Design the handle of a two-ball facial massage roller, 100,000 a year. Measure z up from the grip's lower tip, and y toward the skin from the middle of the grip's thickness at the neck, z = 127.

Two axles start from (0, −6, 136.2) along (±0.530, 0.775, 0.345). Their 7.5 mm shoulders rest on the handle 17 mm out. Below each is a knurled steel shank, 5.1 mm over the crests and 7.5 mm long. A 12 mm flange turns 0.4 mm beyond the shoulder's seat.

A flush cover closes the skin side. Its flat inner face lies at y = 3.5, with half widths of 2.9, 6.0 and 4.1 mm at z = 18, 80 and 134, round ends, and a rim that widens outward by 2° a side. Two pegs, 2.7 mm across and 3.5 long, stand at z = 60 and 110.

Each ball's centre, 32 mm out, takes 50 N. The grip should be 15 to 22 mm wide, the part 70 to 100 g, bright, and proof against cream and damp.

The weight and the bright, damp-proof surface point to die-cast zinc, polished and chromed. It parts along its outline and pulls front to back.

The grip is an oval, 18.4 × 12.9 mm at most. Solid, it would be too heavy and prone to pores, so a pocket with 2° draft cores it from the cover's side and leaves 3 mm at the front. A ledge about 1 mm wide carries the cover, in a rebate that tapers like its rim and leaves 0.1 mm for glue. Two 5.5 mm bosses take the pegs in 3 mm holes, 4 mm deep.

Each arm ends in a 9.6 mm face with a reamed 5 mm seat, 8 mm deep, so the shank never bottoms. The shoulder covers the seat's 6 mm chamfer. The arm thickens toward the fork. At the seat's floor, 23 mm from the load, 50 × 23 / 97 gives 12 MPa, little for zinc. Wide blends at the crotch and neck let the polishing wheel in.

The part in CadQuery (millimetres):

```python
"""Handle."""

from math import cos, hypot, radians, sin
import cadquery as cq

GRIP_OUTLINE = [(0, 0), (2.4, 2), (3.5, 5.5), (5.1, 14), (6.5, 25), (7.9, 42), (8.7, 63), (9.2, 95), (8.9, 115), (8.4, 127)]  # half width, height
NECK_HALF, NECK_Z = GRIP_OUTLINE[-1]
OVAL = 0.7  # thickness to width
TAIL_SWEEP = 5  # the tail curves toward the skin
SPREAD = 32  # each axle from the middle plane
LEAN = 66  # the plane of the axles from the grip
FORK = cq.Vector(0, -6, 136.2)  # where the two axes meet
REACH = 32  # from there to a ball's centre
ARM_D, ARM_L, ARM_TAPER = 9.6, 9, 2
NECK_TOP_Z, NECK_DOME = 141.5, 9
CROTCH_BLEND, NECK_BLEND = 7.5, 6
SPLIT_Z = 133  # the grip's loft ends here, and the arms' lofts begin
GRIP_SECTIONS, ARM_SECTIONS = 60, 24
COVER_OUTLINE = [(3, 18), (6.1, 80), (4.2, 134)]  # half width, height
COVER_SEAT_Y = 3.5
LEDGE = 1
WALL, DRAFT, CORE_FILLET = 3, 2, 0.5
PEG_ZS = (60, 110)
PEG_HOLE_D = 3
PEG_HOLE_L = 4
BOSS_D = 5.5
MOUTH_Z = -12.6
COLLAR_T = 1
FLANGE_T = 1
ARM_GAP = 0.4
SEAT_D, SEAT_DEPTH, SEAT_MOUTH_D = 5, 8, 6
COLLAR_Z = MOUTH_Z - COLLAR_T
FLANGE_Z = COLLAR_Z - FLANGE_T
ARM_END_Z = FLANGE_Z - ARM_GAP


def head(side):
    """The frame of the ball on the right (1) or left (-1) arm, with z along its axle."""
    spread, lean = radians(SPREAD), radians(LEAN)
    axis = cq.Vector(side * sin(spread), cos(spread) * sin(lean), cos(spread) * cos(lean))
    return cq.Plane(FORK + axis * REACH, axis.cross(cq.Vector(0, side, 0)), axis)


RIGHT, LEFT = head(1), head(-1)
ARM_ENDS = [cq.Workplane(frame).workplane(offset=ARM_END_Z).plane for frame in (RIGHT, LEFT)]
GRIP_FLANK = cq.Edge.makeSpline(
    [cq.Vector(x, z, 0) for x, z in [*GRIP_OUTLINE, (NECK_HALF, SPLIT_Z)]],
    tangents=[cq.Vector(1, 0, 0), cq.Vector(0, 1, 0)],
    scale=False,
)


def blend(a, b, size):
    """From the distances to two bodies, the distance to both with a fillet of this size between them."""
    return min(a, b) - max(size - abs(a - b), 0) ** 3 / (6 * size**2)


def off_fork(p):
    """How far p lies outside the fork: two tapered arms, blended into each other and into the domed neck."""
    arms = []
    for end in ARM_ENDS:
        back = min((end.origin - p).dot(end.zDir), ARM_L)
        arms.append((p - end.origin + end.zDir * back).Length - ARM_D / 2 - back * sin(radians(ARM_TAPER)))
    dome = max(1 - (NECK_TOP_Z - p.z) / NECK_DOME, 0) ** 2
    neck = hypot(p.x, p.y / OVAL, dome * NECK_HALF) - NECK_HALF
    return blend(blend(*arms, CROTCH_BLEND), neck, NECK_BLEND)


def on_fork(centre, points):
    """The points, moved along their rays from the centre onto the fork's skin."""
    for _ in range(30):
        points = [p - (p - centre).normalized() * (0.7 * off_fork(p)) for p in points]
    return points


def arch(centre, front, out):
    """Points on half an oval, from the front round to the back."""
    return [centre + front * cos(radians(a)) + out * sin(radians(a)) for a in range(0, 181, 10)]


def section(*arches):
    return cq.Wire.assembleEdges(
        [cq.Edge.makeSpline(points, parameters=list(range(len(points)))) for points in arches]
    )


def loft_faces(sections):
    """The skin through the sections, open at both ends."""
    return [face for face in cq.Solid.makeLoft(sections).Faces() if face.geomType() != "PLANE"]


def handle_body():
    """The handle's outside: the grip is lofted up from its tip, and each arm on from half of its top to a round end."""
    grip = []
    for k in range(2, GRIP_SECTIONS + 1):
        half, z, _ = GRIP_FLANK.positionAt(sin(radians(90 * k / GRIP_SECTIONS)) ** 2).toTuple()  # closer together at tip and neck
        centre = cq.Vector(0, TAIL_SWEEP * max(1 - z / NECK_Z, 0) ** 3, z)
        flank = arch(centre, cq.Vector(0, -OVAL * half, 0), cq.Vector(half, 0, 0))
        flank = on_fork(centre, flank) if z > NECK_Z else flank
        grip.append(section(flank, [cq.Vector(-p.x, p.y, p.z) for p in flank[::-1]]))

    middle, end, r = (flank[0] + flank[-1]) * 0.5, ARM_ENDS[0], ARM_D / 2
    crotch = on_fork(middle, arch(middle, flank[-1] - middle, cq.Vector(0, 0, NECK_TOP_Z - SPLIT_Z)))
    rim = [arch(end.origin, end.yDir * size, end.xDir * -size) for size in (r, -r)]
    arm = []
    for t in (k / ARM_SECTIONS for k in range(ARM_SECTIONS + 1)):
        inside = centre + (end.origin - centre) * t
        arm.append(section(*(on_fork(inside, [p + (q - p) * t for p, q in zip(*pair)]) for pair in zip((flank, crotch), rim))))

    right = [*loft_faces(arm), cq.Face.makeFromWires(arm[-1])]
    left = [face.mirror("YZ") for face in right]
    skin = cq.Shell.makeShell([cq.Face.makeFromWires(grip[0]), *loft_faces(grip), *right, *left])
    return cq.Workplane(obj=cq.Solid.makeSolid(skin))


def cover_outline(inset=0):
    """The long, round-ended window in the back of the grip, drawn on the cover's seat."""
    (low, low_z), (mid, mid_z), (high, high_z) = COVER_OUTLINE
    outline = (
        cq.Workplane("XZ", origin=(0, COVER_SEAT_Y, 0))
        .moveTo(low, low_z)
        .threePointArc((mid, mid_z), (high, high_z))
        .tangentArcPoint((-high, high_z), relative=False)
        .threePointArc((-mid, mid_z), (-low, low_z))
        .tangentArcPoint((low, low_z), relative=False)
        .close()
    )
    return outline.offset2D(-inset) if inset else outline


def pegs(diameter, length, taper):
    """A round pin at each peg, from the cover's seat into the grip."""
    return (
        cq.Workplane("XZ", origin=(0, COVER_SEAT_Y, 0))
        .pushPoints([(0, z) for z in PEG_ZS])
        .circle(diameter / 2)
        .extrude(length, taper=taper)
    )


def grip_core(body):
    """The room in the back of the grip: a pocket round two bosses, their peg holes, and the cover's rebate."""
    return (
        cover_outline(LEDGE)
        .extrude(NECK_HALF, taper=DRAFT)
        .translate((0, 0, LEDGE / 2))  # set high, to core the fork too
        .intersect(body.translate((0, WALL, 0)))
        .cut(pegs(BOSS_D, NECK_HALF, -DRAFT))
        .edges()
        .filter(lambda edge: all(v.Y < COVER_SEAT_Y - CORE_FILLET for v in edge.Vertices()))
        .fillet(CORE_FILLET)  # round the floor
        .union(pegs(PEG_HOLE_D, PEG_HOLE_L, DRAFT))
        .union(cover_outline().extrude(-NECK_HALF, taper=-DRAFT))
    )


handle = handle_body()
handle = handle.cut(grip_core(handle))
for arm_end in ARM_ENDS:
    handle = handle.copyWorkplane(cq.Workplane(arm_end)).cskHole(SEAT_D, SEAT_MOUTH_D, 90, SEAT_DEPTH)

result = handle
```
